In a toy's gear case one wheel turns the drive through a right angle and passes it on to the next shaft. Positions x run along its own axis from the case's middle.

- It runs free on a fixed 2 mm steel pin, between a thrust post at x −4.15 and a wall at x +9.
- Input: nylon pinion on the motor, 8 teeth, module 0.5, 5.2 mm over its tips and 3.2 at its roots. Its axis crosses this one squarely at x 0. Its teeth start 4 mm from this axis and end at 9 mm. Reduction 3:1.
- Output: nylon wheel, 30 teeth, module 0.5, profile shift −0.3, between x 0.8 and 3.2, its shaft 9.95 mm away. Reduction 3:1.
- About 2,900 rpm, greased; 10 mN m if the train jams.
- The case is 20.5 mm wide inside.
- 200,000 a year.

Both neighbours are nylon, so this gear is acetal: the pair wears less than like on like, and acetal keeps its size in damp air. It is injection moulded in one piece, since both sets of teeth draw along the axis.

The two ratios set 24 face teeth and a 10-tooth pinion. The face teeth stand 1.17 mm high on a 14 mm disc. Thrust from the motor's pinion pushes the disc back onto the post, 0.05 mm away. In that position the teeth still overlap by 0.87 mm.

The small pinion has a profile shift of +0.3, which matches its mate and thickens the roots. Its tips reach 3.1 mm from the axis and clear the motor's pinion by 0.9 mm. At 10 mN m its teeth carry 4 N over 2.4 mm, about 11 MPa.

A plain hub runs on to x 8.85. It makes the bore 13 mm long, so 0.1 mm of play lets the disc tilt by less than half a degree. It doesn't limit the float: it ends 0.15 mm short of the wall, and the face teeth touch the roots of the motor's pinion after 0.08 mm. The thrust pushes the disc back from there when the motor drives.

The model, in FreeCAD:

```python
"""Crown gear, drawn along z: z here is the brief's x."""

import math
import FreeCAD as App
import Part
from FreeCAD import Vector

MODULE, SHIFT, BACKLASH = 0.5, 0.3, 0.06
CROWN_TEETH = 24
PINION_TEETH = 10
GEAR_PLAY = 0.1
CROWN_X = (-4.1, -2.85, 4, 8.85)
CROWN_HIGH = 1.17
PIN_D = 2


def tan(degrees):
    return math.tan(math.radians(degrees))


def polar(r, degrees, z):
    return Vector(r * math.cos(math.radians(degrees)), r * math.sin(math.radians(degrees)), z)


def turned(profile):
    """A solid of revolution about z from (radius, height) points."""
    points = [Vector(r, 0, h) for r, h in profile]
    face = Part.Face(Part.makePolygon(points + points[:1]))
    return face.revolve(Vector(0, 0, 0), Vector(0, 0, 1), 360)


def bore(d, low, high, lead):
    """A hole along z with a lead-in at its lower end."""
    return turned([(0, low), (d / 2 + lead, low), (d / 2, low + lead), (d / 2, high), (0, high)])


def spur(teeth, shift, z):
    """Involute teeth of 20 degrees, as arcs; a tooth is on +x."""
    pitch = MODULE * teeth / 2
    base, root, tip = pitch * math.cos(math.radians(20)), pitch + MODULE * (shift - 1.25), pitch + MODULE * min(1 + shift, 1.2)

    def involute(r):
        return math.sqrt(max((r / base) ** 2 - 1, 0)) - math.acos(min(base / r, 1))

    def half(r):
        return math.degrees((MODULE * (math.pi / 2 + 2 * shift * tan(20)) - BACKLASH) / (2 * pitch) + involute(pitch) - involute(r))

    step, edges = 360 / teeth, []
    middle = (2 * base + tip) / 3
    for k in range(teeth):
        mid = k * step
        root_1, root_2 = polar(root, mid - half(base), z), polar(root, mid + half(base), z)
        low_1, mid_1, tip_1 = [polar(r, mid - half(r), z) for r in (base, middle, tip)]
        low_2, mid_2, tip_2 = [polar(r, mid + half(r), z) for r in (base, middle, tip)]
        edges += [
            Part.LineSegment(root_1, low_1).toShape(),
            Part.Arc(low_1, mid_1, tip_1).toShape(),
            Part.LineSegment(tip_1, tip_2).toShape(),
            Part.Arc(tip_2, mid_2, low_2).toShape(),
            Part.LineSegment(low_2, root_2).toShape(),
            Part.LineSegment(root_2, polar(root, mid + step - half(base), z)).toShape(),
        ]
    return Part.Face(Part.Wire(edges))


(back, top, end, hub), r = CROWN_X, MODULE * CROWN_TEETH / 2
gear = Part.makeCylinder(r + 1, top - back, Vector(0, 0, back))

flank = [(-0.53, top), (0.53, top), (0.11, top + CROWN_HIGH), (-0.11, top + CROWN_HIGH), (-0.53, top)]
flank = Part.Face(Part.makePolygon([Vector(r - 0.2, y, z) for y, z in flank]))
tooth = flank.extrude(Vector(1.1, 0, 0))
crown = [tooth.rotated(Vector(0, 0, 0), Vector(0, 0, 1), (k + 0.5) * 360 / CROWN_TEETH) for k in range(CROWN_TEETH)]

pinion = spur(PINION_TEETH, SHIFT, top).extrude(Vector(0, 0, end - top))
neck = Part.makeCone(1.98, 1.92, hub - end, Vector(0, 0, end))

gear = gear.multiFuse(crown + [pinion, neck]).removeSplitter()
gear = gear.cut(bore(PIN_D + GEAR_PLAY, back, hub, 0.3))

result = gear.removeSplitter()
Part.show(result)
```
